- Job: a side panel that closes the gap between a walking trainer's backpack and the wearer's ribs.
- Datum, in the panel's own plane: y forward from the hip axis, z up from the floor, in mm.
- Behind it, from z = 1114 up, lies a flat metal flange with one M3 thread, at (−175, 1120).
- A carrying handle stands on that flange at (−156.2, 1236.9) and (−163.8, 1129.1), each foot on a washer 18 across and 1.6 thick. The washers must bear on metal: the handle takes 300 N, the panel none of it.
- The moulded shell's opening runs through (−138, 1085.5), (−183.3, 1111.7), (−184.3, 1149.7), (−170.3, 1224.7) and (−165.3, 1253.3). From there its top edge rises forward at 3°.
- In front of y = −125, a moving hip shell reaches up to z = 1106. Stay behind y = −90. From y = −125 back to −135, a carriage that slides out sideways reaches up to z = 1085.
- Dry rooms; 200 a year, for both sides.

The panel only covers, so it can be a flat piece of 3 mm ABS sheet, laser cut. With no bend and no marked face, one outline turned over serves left and right, and no mould is needed.

Two 18.5 mm holes let the handle's 18 mm washers through to the metal flange, so plastic never sits in the clamped joint. The washers also locate the panel in its plane, and one M3 screw through a 3.4 mm hole holds it. There is no second screw hole in the lower corner: at (−157, 1105) it would lie 9 mm below the flange's lower end, where nothing can take a screw.

The rear edge follows the shell's opening with about 0.3 mm of gap, and the top edge rises at the same 3°. In front of the backpack the lower edge steps up to 1109, 3 mm over the moving hip shell. The front edge reaches y = −96 at the bottom and draws back to −116 at the top.

CAD program (CadQuery, mm):

```python
"""Flank, drawn flat: X is the brief's y and Y its z, from the same datum. The middle of the sheet's thickness lies at Z = 0."""

import math
import cadquery as cq

CLEARANCE = {3: 3.4, 4: 4.5, 5: 5.5, 6: 6.6}
SHUT_OFF = math.tan(math.radians(3))  # the slope of an edge at which a mould's two halves shut on each other
SHELL_T = 3
WING_TOP = 1106
PACK_Y = -125
FLANK_SCREW, FLANK_CORNER = (-175, 1120), (-165, 1253)
HANDLE_SPAN = 108
HANDLE_Y, HANDLE_Z, HANDLE_TILT = -160, 1183, 4


def circle_of(radius, count, start=0):
    return [(radius * math.cos(a), radius * math.sin(a)) for a in (math.radians(start + 360 * k / count) for k in range(count))]


def outline(points):
    """A polygon; a third number rounds that corner."""
    corners = [p[:2] for p in points]
    sketch = cq.Sketch().polygon([*corners, corners[0]])
    for x, y, radius in (p for p in points if len(p) > 2):
        sketch = sketch.reset().vertices(cq.selectors.NearestToPointSelector((x, y, 0))).fillet(radius)
    return sketch.reset()


def slab(sketch, z0, z1):
    """Extrudes a sketch between two heights."""
    return cq.Workplane("XY", origin=(0, 0, z0)).placeSketch(sketch).extrude(z1 - z0)


def flank_top(y, gap=0):
    """A point of a flank's upper edge, which rises toward the front as its notch in the shell must"""
    return y, FLANK_CORNER[1] + gap + (y - FLANK_CORNER[0]) * SHUT_OFF


HANDLE_FEET = [(HANDLE_Y + y, HANDLE_Z + z) for y, z in circle_of(HANDLE_SPAN / 2, 2, 90 - HANDLE_TILT)]
FLANK_REAR = [(-138, 1086), (-183, 1112, 14), (-184, 1150, 150), (-170, 1225, 150), FLANK_CORNER]
BASE_Z = WING_TOP + 3

# flares forward round the wearer's ribs
flank = slab(
    outline([(PACK_Y - 0.3, BASE_Z), (PACK_Y - 0.3, 1086), *FLANK_REAR, flank_top(-116), (-113, 1205, 200), (-96, BASE_Z, 3)]),
    -SHELL_T / 2,
    SHELL_T / 2,
)
flank = (
    flank.faces(">Z")
    .workplane(origin=(0, 0, 0))
    .pushPoints(HANDLE_FEET)
    .hole(18.5)  # the handle's washers pass through and seat on the metal flange
    .faces(">Z")
    .workplane(origin=(0, 0, 0))
    .pushPoints([FLANK_SCREW])
    .hole(CLEARANCE[3])
)

result = flank
```
